- M8 bolts clamp a coupling to the side of a square steel tube, 30 x 30 with 3 mm walls, in a welded pallet trolley. Without support, tightening them would squeeze the hollow tube.
- This part stands across the tube and takes the bolt's clamp load from one outer face to the other, 30 mm away.
- The bolts are tightened to 15 N m, which gives about 9.4 kN.
- The parts that bear on both faces are flat and must lie flush.
- The hole through the tube may be drilled to suit, up to 14 mm.
- The frame is powder coated after welding and used in dry halls.
- Twelve go into each trolley: 1,800 a year.

At 1,800 a year this should be no more than a sawn length of stock tube: 9 mm bore, 12 mm outside, 30 mm long. The bore lets an M8 bolt pass with 0.5 mm of clearance all round.

The section is 0.785 x (12² - 9²) = 49 mm², so 9.4 kN gives about 190 MPa. Plain S235 carries that, though without much in hand; the torque must be kept to. A thicker sleeve would need a larger hole in a tube only 30 mm high.

The length equals the tube's width, so its ends come level with both faces. It is welded round at each end, and the welds are dressed flush, because the clamped parts must lie flat. S235 welds readily to the frame and is coated with it.

The part in CadQuery (millimetres):

```python
"""Rail sleeve."""

import cadquery as cq

TUBE = 30
RAIL_SLEEVE = (9, 12)  # takes the bolt's preload across the tube


def make_ring(bore, outer, length):
    return cq.Workplane("XY").circle(outer / 2).circle(bore / 2).extrude(length)


result = make_ring(*RAIL_SLEEVE, TUBE)
```
